- Datum: the three cover bosses of a robotic mower's drive wheel, z outward. They stand at 100 mm radius, 120 degrees apart, and take 3.5 mm tapping screws with heads 2.9 mm high.
- Job: closes the wheel's open side, so that grass and mud do not pack between its ribs.
- Wheel rim: bore radius 135.7 mm, outer edge at z 8. Nothing may stand out beyond that edge.
- In the middle, a screw and washer stand up to z 2.1, within 9 mm radius.
- It turns with the wheel at 42 rpm, is knocked by kerbs and branches, and comes off for access to the middle screw.
- Sun, rain and hose water.
- 3,000 a year.

Sunlight and knocks decide the material: ASA keeps its colour and toughness outdoors. The cover is moulded with walls of about 2.5 mm, down to 1.5 mm at the spokes' flanks.

A flat disc on the bosses would hit the middle screw, which stands 2.1 mm above them. So the centre is raised, and its underside lies at z 5, 2.9 mm clear of the screw. Between 43 and 114 mm radius the cover dips to its seat, and the screw heads end 2.1 mm below its outer face, out of reach of kerbs.

Outside, it rises again to z 7.5, half a millimetre inside the rim's edge. A skirt turns back down along the rim with 0.5 mm of play at its foot, which leaves little room for grass.

Six spokes, raised 3 mm and hollow behind, stiffen the dished part. They stand between the screws. Their 35 degree flanks leave the mould easily.

The part in FreeCAD (millimetres):

```python
"""Wheel cover. A dished disc with six raised spokes. z runs outward along the wheel's axis; the tips of the cover bosses, z 0 in the brief, lie at z = 76 here"""

import math
import FreeCAD as App
import Part
from FreeCAD import Vector

CLEAR = {2.9: 3.4, 3.5: 4.2, 4.2: 5.0, 4.8: 5.5, 6.3: 7.0}
TRACK = 566
TYRE_W = 64
TREAD_R = 145
TYRE_T = 6
WHEEL_SCREW_R = 100
WHEEL_SEAT = 76
PAD_X = 231


def tan(degrees):
    return math.tan(math.radians(degrees))


def polar(r, degrees):
    return r * math.cos(math.radians(degrees)), r * math.sin(math.radians(degrees))


def ring_of(r, count, start=0):
    return [polar(r, start + 360 * k / count) for k in range(count)]


def grown(points, by):
    """A counter-clockwise outline moved outward."""
    out = []
    for a, b, c in zip([points[-1], *points], points, [*points[1:], points[0]]):
        m, n = (Vector(q[1] - p[1], p[0] - q[0], 0).normalize() for p, q in ((a, b), (b, c)))
        shift = (m + n) * (by / (1 + m.dot(n)))
        out.append((b[0] + shift.x, b[1] + shift.y))
    return out


def section(points):
    """A face with (radius, z) corners, to revolve about z."""
    corners = [Vector(x, 0, z) for x, z in points]
    return Part.Face(Part.makePolygon(corners + corners[:1]))


def prism(points, z0, z1, draft):
    """The outline at z0, drawn in by the draft on its way to z1."""
    root = [Vector(x, y, z0) for x, y in points]
    tip = [Vector(x, y, z1) for x, y in grown(points, -abs(z1 - z0) * tan(draft))]
    loops = [root[::-1], tip]
    for a, b, c, d in zip(root, root[1:] + root[:1], tip[1:] + tip[:1], tip):
        loops.append([a, b, c, d])
    return Part.Solid(Part.Shell([Part.Face(Part.makePolygon(loop + loop[:1])) for loop in loops]))


def bore(at, z0, z1, d):
    return Part.makeCylinder(d / 2, z1 - z0, Vector(*at, z0))


WHEEL_OUT = (TRACK + TYRE_W) / 2 - PAD_X
RIM_R, RIM_TAPER = TREAD_R - TYRE_T, 0.6

r, low, top, t = RIM_R - RIM_TAPER - 3.2, WHEEL_SEAT, WHEEL_OUT - 0.5, 2.5
spokes = range(30, 360, 60)
spoke = [(38, -11), (121, -23), (121, 23), (38, 11)]
origin, axis = Vector(0, 0, 0), Vector(0, 0, 1)

cover = section([(0, top - t), (31, top - t), (43, low), (114, low), (125, top - t), (r - 2.2, top - t), (r - 2, low), (r, low), (r - 0.2, top), (124, top), (113, low + t), (44, low + t), (32, top), (0, top)]).revolve(origin, axis, 360)
# the outer top edge
rim = [e for e in cover.Edges if isinstance(e.Curve, Part.Circle) and abs(e.Curve.Radius - (r - 0.2)) < 1e-4]
cover = cover.makeFillet(1.5, rim)

raised = prism(spoke, low + t - 0.5, top - 2, 35).common(bore((0, 0), low, top, 240))
cover = cover.multiFuse([raised.rotated(origin, axis, a) for a in spokes]).removeSplitter()

hollow = prism(grown(spoke, -0.4), low, top - 2 - t, 35)
cover = cover.cut([hollow.rotated(origin, axis, a) for a in spokes]).removeSplitter()
cover = cover.cut([bore(at, low, top, CLEAR[3.5]) for at in ring_of(WHEEL_SCREW_R, 3)]).removeSplitter()

result = cover
Part.show(result)
```
